Each detachable wing panel of a drone has a stainless locating pin, 7.94 mm in diameter, that slides into the fixed centre wing and stops the panel from twisting about its main joint 150 mm ahead. The pin enters through a laminate rib 3 mm thick with an 11.2 mm hole; a collar on the pin, 12 mm across, seats against the rib's outer face and keeps the panel 3 mm off it, while the space on the inner side is free. It carries up to 200 N across its axis, the panels come off after every flight, and pin and hole in a bonded structure won't line up exactly by themselves; 240 a year are needed.

Laminate would wear under a steel pin that goes in and out after every flight, so the hole gets a metal lining. Brass runs well against stainless steel and turns cleanly, with barrel and bore cut in one chucking.

The barrel is 11 mm across in the 11.2 mm hole. That leaves a thin layer of epoxy, and the bush is bonded with the panel in place, so it sets where the pin wants it. The barrel is as long as the rib is thick and ends flush, so it doesn't hold the pin's collar off the rib. A 14 mm flange, 2 mm thick, bears on the inner face and lengthens the bore to 5 mm.

The bore is 8.1 mm, 0.16 mm over the pin, with a 0.5 mm lead-in at the mouth. At 200 N the pin presses on 7.94 × 4.5 mm with 5.6 MPa.

The model, in CadQuery:

```python
"""Pin bush."""

import cadquery as cq

END_RIB_T = 3
STUD_D = 8
BUSH_D, BUSH_FLANGE = 11, 14

BUSH_OUTSIDE = [(BUSH_D / 2 - 0.4, END_RIB_T), (BUSH_D / 2, END_RIB_T - 0.4), (BUSH_D / 2, 0), (BUSH_FLANGE / 2, 0), (BUSH_FLANGE / 2, -2)]
BUSH_INSIDE = [(STUD_D / 2 + 0.55, END_RIB_T), (STUD_D / 2 + 0.05, END_RIB_T - 0.5), (STUD_D / 2 + 0.05, -2)]

bush = (
    cq.Workplane("XZ")
    .polyline(BUSH_OUTSIDE + BUSH_INSIDE[::-1])
    .close()
    .revolve(360, (0, 0, 0), (0, 1, 0))
)

result = bush
```
